Pushrods with 1 mm wire ends hook into this lever, which a servo shaft turns with up to 0.39 N m; the holes lie 6.2, 8.7 and 11.2 mm from the axis, and the user picks the direction that suits the linkage. The shaft has a 25-tooth vee spline, 5.96 mm over its cut-off tips (the flanks would meet at 6.04), 5.4 at the roots and 3.45 long, with an M2.5 thread in its end for a screw whose head is 5.4 mm across. A fixed housing lies 4.0 mm below the shaft's end, the air runs from -40 to 70 °C, and 2,000 levers are needed a year, each to be pushed on by hand and to stay put until its screw is in.

A socket with 25 fine vee grooves is slow to cut but comes free with a moulding, so I choose PA6-GF30 in a two-plate tool.

Four arms at right angles give the choice of direction. Each is 1.5 mm thick and widens toward the hub by 8° a side. At full torque the outer hole sees 0.39 / 0.0112 = 35 N. Where the arm leaves the 8.5 mm hub it is 6.0 mm wide, so the stress is 35 x 6.95 / (1.5 x 6.0² / 6) = 27 MPa, modest for this plastic.

The socket is 3.3 mm deep and 0.02 mm loose. Five places round it are 0.04 mm tight over the inner 1.6 mm: a thumb can push the horn on, and it holds. The screw clamps a 1.6 mm floor on the shaft's end. The hub stops 0.7 mm above the housing and has 1° of draft.

The model, in CadQuery:

```python
"""Horn. z = 0 is the top of the arms, 1.3 above the shaft's end. SHAFT_TOP, HUB_Z and ARM_TOP are heights over the servo's base."""

import math
import cadquery as cq

LEAD_IN = 0.15
SPLINE_TEETH = 25
SPLINE_ROOT_D = 5.4
SPLINE_APEX_D = 6.04
SHAFT_TOP = 38.7
HUB_D = 8.5
HUB_Z = 35.4
ARM_TOP = 40.0
ARM_T = 1.5
ARM_HOLES, ARM_HOLE_D, ARM_TIP_R, ARM_TAPER, ARM_FILLET = (6.2, 8.7, 11.2), 1.2, 2.0, 8, 1.2
RIM_D, RIM_BORE, RIM_H, RIB_W, RIB_L, HORN_HOLE_D, HORN_SEAT_H = 7.4, 6.4, 0.8, 0.5, 0.9, 2.7, 0.3
SOCKET_PLAY, SOCKET_BORE, SOCKET_LEAD, HUB_DRAFT, HUB_FILLET = 0.02, 5.5, 0.4, 1, 0.4
GRIP_RIBS, GRIP_PRESS, GRIP_L = 5, 0.04, 1.6  # every fifth rib is tight at its inner end: a thumb pushes the horn on, and it stays


def polar(radius, degrees):
    return radius * math.cos(math.radians(degrees)), radius * math.sin(math.radians(degrees))


def level(z):
    return cq.Workplane("XY", origin=(0, 0, z))


def turned(*points):
    """Round piece from the (diameter, z) points of its half section, revolved about Z."""
    return cq.Workplane("XZ").polyline([(d / 2, z) for d, z in points]).close().revolve(360, (0, 0, 0), (0, 1, 0))


def vee_points(grow=0.0):
    """Roots and apexes of the 25T serration in turn, from a root on +X; grow is on the diameter."""
    return [polar(((SPLINE_APEX_D if k % 2 else SPLINE_ROOT_D) + grow) / 2, k * 180 / SPLINE_TEETH) for k in range(2 * SPLINE_TEETH)]


reach, seat, foot = ARM_HOLES[-1], SHAFT_TOP - ARM_TOP, HUB_Z - ARM_TOP
tangent = polar(ARM_TIP_R, 90 - ARM_TAPER)
root_half = tangent[1] + (reach + tangent[0]) * math.tan(math.radians(ARM_TAPER))
loose, tight, step = vee_points(SOCKET_PLAY), vee_points(-GRIP_PRESS), 2 * SPLINE_TEETH // GRIP_RIBS
grip = [tight[k] if (k + 1) % step < 3 else loose[k] for k in range(len(loose))]
rib = (
    cq.Workplane("XZ")
    .polyline([(RIM_BORE / 2, 0), (RIM_D / 2 + RIB_L, 0), (RIM_BORE / 2, RIM_H)])
    .close()
    .extrude(RIB_W / 2, both=True)
)

# two opposite arms in one piece, crossed with the same piece at 90 degrees
tip_x, tip_y = reach + tangent[0], tangent[1]
arm_pair = (
    cq.Workplane("XY")
    .moveTo(0, -root_half)
    .lineTo(tip_x, -tip_y)
    .threePointArc((reach + ARM_TIP_R, 0), (tip_x, tip_y))
    .lineTo(0, root_half)
    .lineTo(-tip_x, tip_y)
    .threePointArc((-reach - ARM_TIP_R, 0), (-tip_x, -tip_y))
    .close()
    .extrude(-ARM_T)
)
horn = (
    arm_pair.union(arm_pair.rotate((0, 0, 0), (0, 0, 1), 90))
    .edges(cq.selectors.BoxSelector((-4, -4, -ARM_T + 0.1), (4, 4, -0.1)))
    .fillet(ARM_FILLET)
)
holes = [polar(radius, angle) for radius in ARM_HOLES for angle in (0, 90, 180, 270)]
horn = horn.cut(level(-ARM_T).pushPoints(holes).circle(ARM_HOLE_D / 2).extrude(ARM_T))

hub_foot_d = HUB_D - 2 * (-foot - ARM_T) * math.tan(math.radians(HUB_DRAFT))
horn = horn.union(turned((0, -ARM_T), (HUB_D, -ARM_T), (hub_foot_d, foot), (0, foot)))
horn = horn.edges(cq.selectors.RadiusNthSelector(-1)).fillet(HUB_FILLET)

horn = horn.union(level(0).circle(RIM_D / 2).extrude(RIM_H))
for angle in (45, 135, 225, 315):
    horn = horn.union(rib.rotate((0, 0, 0), (0, 0, 1), angle))
horn = horn.cut(level(HORN_SEAT_H).circle(RIM_BORE / 2).extrude(RIM_H))

for points, start, end in ((loose, foot, seat - GRIP_L), (grip, seat - GRIP_L, seat)):  # 25T socket
    horn = horn.cut(level(start).polyline(points).close().extrude(end - start))
horn = horn.cut(level(foot).circle(SOCKET_BORE / 2).extrude(seat - foot))
horn = horn.cut(turned((0, foot), (SPLINE_APEX_D + LEAD_IN, foot), (SPLINE_ROOT_D, foot + SOCKET_LEAD), (0, foot + SOCKET_LEAD)))
horn = horn.cut(level(0).circle(HORN_HOLE_D / 2).extrude(ARM_T, both=True))

result = horn
```
